The orange roof of a toy quadcopter has a U-shaped slot round its nose scoop, and a contrasting trim piece must fill it and look like an air inlet. Take the datum at the face of a screw boss under the roof, which has a pilot hole for a 1.4 × 4 screw driven from below. The slot's cross bar runs from 2.6 to 4.0 mm ahead of that hole; its two legs, which narrow from 1.7 to 1.15 mm, run on to 12.8 mm ahead, and the U is 27.6 mm wide outside. The roof's outer surface lies 4.1 mm above the boss face at the middle of the bar and falls to about 0.8 mm at the leg tips. The trim goes in from below and carries no load. We need 200,000 a year.

A visible trim with no load needs a clean edge and a hidden fixing. Black ABS, injection moulded, gives the contrast without paint.

The piece follows the slot with a gap of 0.06 mm all round at its foot; the draft of 0.5° widens it to 0.10 mm at the top of the bar. Its top copies the roof's curve but lies 0.14 mm lower, so a small misfit does not stand proud.

Ten notches, 1.1 mm wide at 2.3 mm pitch, cut the top of the cross bar into a row of ribs. They are open upward, so they leave the mould in the same direction as everything else.

A lug 10 mm wide and 1 mm thick runs back from the bar's foot to the boss, with a 1.6 mm hole for the screw. The underside is one flat plane, where the mould parts, and the gate sits on the lug, out of sight.

CAD program (CadQuery, mm):

```python
"""Nose grille, drawn in the aircraft's frame: z is up and the nose points to -y.

The boss face, the brief's datum, is at z = 39.2, and its pilot hole at x = 0, y = -47.2.
"""

import math
import cadquery as cq

WALL = 1.0
SMALL_CLEAR = 1.6
ROOF = [(62, 42.2, 4), (45, 44.1, 4.5), (30, 45.2, 5), (0, 46, 5.5), (-20, 46, 5.8), (-37, 45.2, 5.5), (-50, 43.3, 5), (-62, 40, 4), (-73, 35.8, 3)]
CROWN_X = 24
GRILLE_SLOT = [(12.7, -49.8), (13.8, -51), (13.25, -60), (12.1, -60), (12, -52), (11.3, -51.2)]  # the roof's slot; its legs end 1.15 wide
GRILLE_Z, GRILLE_SCREW, GRILLE_RIBS, GRILLE_PITCH = 38.2, (0, -47.2), 10, 2.3


def inward(points, by):
    """The corners of a closed outline, moved in by so much."""
    ring = list(zip(points[-1:] + points[:-1], points, points[1:] + points[:1]))
    way = math.copysign(1, sum(b[0] * c[1] - c[0] * b[1] for _, b, c in ring))
    moved = []
    for a, b, c in ring:
        m, n = (cq.Vector(p[1] - q[1], q[0] - p[0]).normalized() * way for p, q in ((a, b), (b, c)))
        step = (m + n) * (by / (1 + m.dot(n)))
        moved.append((b[0] + step.x, b[1] + step.y))
    return moved


def both_sides(half):
    """A closed outline from its half at +x."""
    return list(half) + [(-x, y) for x, y in reversed(half) if x]


def curve(points):
    return cq.Edge.makeSpline(points, parameters=list(range(len(points))))


def under(rows, lower=0):
    """All that lies under a crowned surface."""
    sections = []
    for y, z, drop in rows:
        top = [cq.Vector(x, y, z - lower * (1.15 + 0.15 * (x / CROWN_X) ** 2) - drop * abs(x / CROWN_X) ** 3) for x in range(-28, 29, 7)]
        sides = cq.Wire.makePolygon([top[-1], cq.Vector(28, y, 0), cq.Vector(-28, y, 0), top[0]])
        sections.append(cq.Wire.assembleEdges([curve(top), *sides.Edges()]))
    return cq.Solid.makeLoft(sections)


def make_nose_grille():
    front = GRILLE_SLOT[-1][1]

    outline = inward(both_sides(GRILLE_SLOT), 0.06)
    height = 45 - GRILLE_Z
    grille = (
        cq.Workplane("XY", origin=(0, 0, GRILLE_Z))
        .polyline(outline).close()
        .workplane(offset=height)
        .polyline(inward(outline, height * math.tan(math.radians(0.5)))).close()
        .loft(ruled=True)
        .intersect(cq.Workplane(obj=under(ROOF, 0.12)))
    )

    depth = 44 - 41.6
    flare = 2 * depth * math.tan(math.radians(2))
    gap = (
        cq.Workplane("XY", origin=(0, front + 0.6, 41.6))
        .rect(1.1, 2)
        .workplane(offset=depth)
        .rect(1.1 + flare, 2 + flare)
        .loft(ruled=True)
    )
    for k in range(GRILLE_RIBS):
        grille = grille.cut(gap.translate(((k - (GRILLE_RIBS - 1) / 2) * GRILLE_PITCH, 0, 0)))

    y0, y1 = front + 0.5, GRILLE_SCREW[1] + 2.4
    pad = (
        cq.Workplane("XY", origin=(0, (y0 + y1) / 2, GRILLE_Z))
        .placeSketch(cq.Sketch().rect(10, y1 - y0).vertices().fillet(0.5))
        .extrude(WALL, taper=2)
    )
    screw_hole = (
        cq.Workplane("XY", origin=(*GRILLE_SCREW, GRILLE_Z - 1))
        .circle(SMALL_CLEAR / 2)
        .extrude(3)
    )
    return grille.union(pad).cut(screw_hole)


result = make_nose_grille()
```
